A spin coater's bowl lifts out for cleaning. Its two pipes, drain and exhaust, must find their fixed lines again each time. This part is the fixed half of that joint, 300 a year.

Take the polypropylene roof sheet on which it stands as z 0. From below, a polypropylene pipe, 20 outside and 16 inside, comes up to z 12. From above, the bowl's pipe of the same size ends at z 19 and may stand 2 off axis any way. It is sealed by a loose ring, 35 across and 10 high, that must slide 2 each way. The ring lies on a foam washer, 39 across with a 25 hole, pressed to 2 thick. A screw cap, M45 × 1.5 inside and 11 deep, seats at z 34, level with the ring's top. Resist, acetone and PGMEA pass through without pressure.

The part is round, must be welded to polypropylene and meets solvent, so I turn it from polypropylene bar, 45 across and 34 high.

From the top:

- A pocket 39 across and 12 deep takes the 10 of ring and 2 of foam. The ring, 35 across, can slide 2 each way.
- Below it a bore of 24 gives the bowl's pipe its 2 of float. It ends at z 17, 2 below the pipe's tip, so the pipe never stands on it.
- A funnel 3 high then narrows to 16, the bore of the pipe below, so liquid runs off.
- From the bottom, a seat of 20.1, 12 deep, takes the fixed pipe up to a shoulder.

The outside carries the M45 thread. Beside the pocket the wall is 3 before threading, enough for a cap that only holds a ring down. A chamfer of 1 starts the cap.

The model, in CadQuery:

```python
"""Pipe socket."""

import cadquery as cq

PIPE_D, PIPE_BORE = 20, 16  # PP pipe, DIN 8077
PIPE_SEAT = PIPE_D + 0.1
SOCKET_D = 45
SOCKET_H = 34
SOCKET_DEPTH = 12
SOCKET_FUNNEL = 3
SPIGOT_ROOM = 17
SPIGOT_FLOAT = 2  # each way: the deck alone locates the bowl, and a ring in each socket slides to suit
FLOAT_D = 35
FLOAT_H = 10
FLOAT_ROOM = FLOAT_D + 2 * SPIGOT_FLOAT
CUSHION_SQUEEZED = 2


def turned(*points):
    """A turned piece from its outline, as (radius, z)."""
    return cq.Workplane("XZ").polyline(points).close().revolve(360, (0, 0, 0), (0, 1, 0))


out, seat, bore, room, floor = SOCKET_D / 2, PIPE_SEAT / 2, PIPE_BORE / 2, PIPE_D / 2 + SPIGOT_FLOAT, SOCKET_H - SPIGOT_ROOM
result = (
    turned((seat + 0.5, 0), (out, 0), (out, SOCKET_H - 1), (out - 1, SOCKET_H), (room, SOCKET_H), (room, floor), (bore, floor - SOCKET_FUNNEL),
           (bore, SOCKET_DEPTH), (seat, SOCKET_DEPTH), (seat, 0.5))
    .cut(cq.Workplane("XY", origin=(0, 0, SOCKET_H)).circle(FLOAT_ROOM / 2).extrude(-(FLOAT_H + CUSHION_SQUEEZED)))
)
```
